Something has to keep a small motor's rotor from being lifted out of its bearings by its own propeller. This part sits on the shaft's lower end and takes that pull.

- Shaft: the end is 0.8 mm across for 0.65 mm, below a shoulder 1.0 mm across. The part goes on from below and must sit against the shoulder.
- Above it: a hardened washer, 1.06 mm bore and 2.0 mm outside, rests on its upper face.
- Around it: a hole 2.7 mm across that it must not touch.
- Pull: 0.25 N of lift in flight, and 0.64 N when the 1.3 g rotor is jolted at 50 g in a fall.
- Speed: 55,000 rpm.

Annual need: 80,000.

A plain flat ring is enough, and at 80,000 a year it is quickest pierced and blanked from strip. Brass C260 stamps cleanly and gives a little as it is pressed on.

The ring is 0.5 mm thick, which leaves the shaft's last 0.15 mm free for its lead-in chamfer. The hole is pierced small and reamed to 0.785 mm, so it is 0.015 mm tight on the 0.8 mm end. To hold 0.64 N over that length takes 0.64 / (0.15 x π x 0.8 x 0.5), about 3.4 MPa of grip.

The outside is 1.8 mm. That supports the washer on a band about 0.4 mm wide, stays inside the washer's edge and leaves 0.45 mm all round in the hole.

The part in CadQuery (millimetres):

```python
"""Shaft collar."""

import cadquery as cq

COLLAR_D = 1.8
COLLAR_L = 0.5
COLLAR_BORE = 0.785

result = (
    cq.Workplane("XY")
    .circle(COLLAR_D / 2)
    .circle(COLLAR_BORE / 2)
    .extrude(COLLAR_L)
)
```
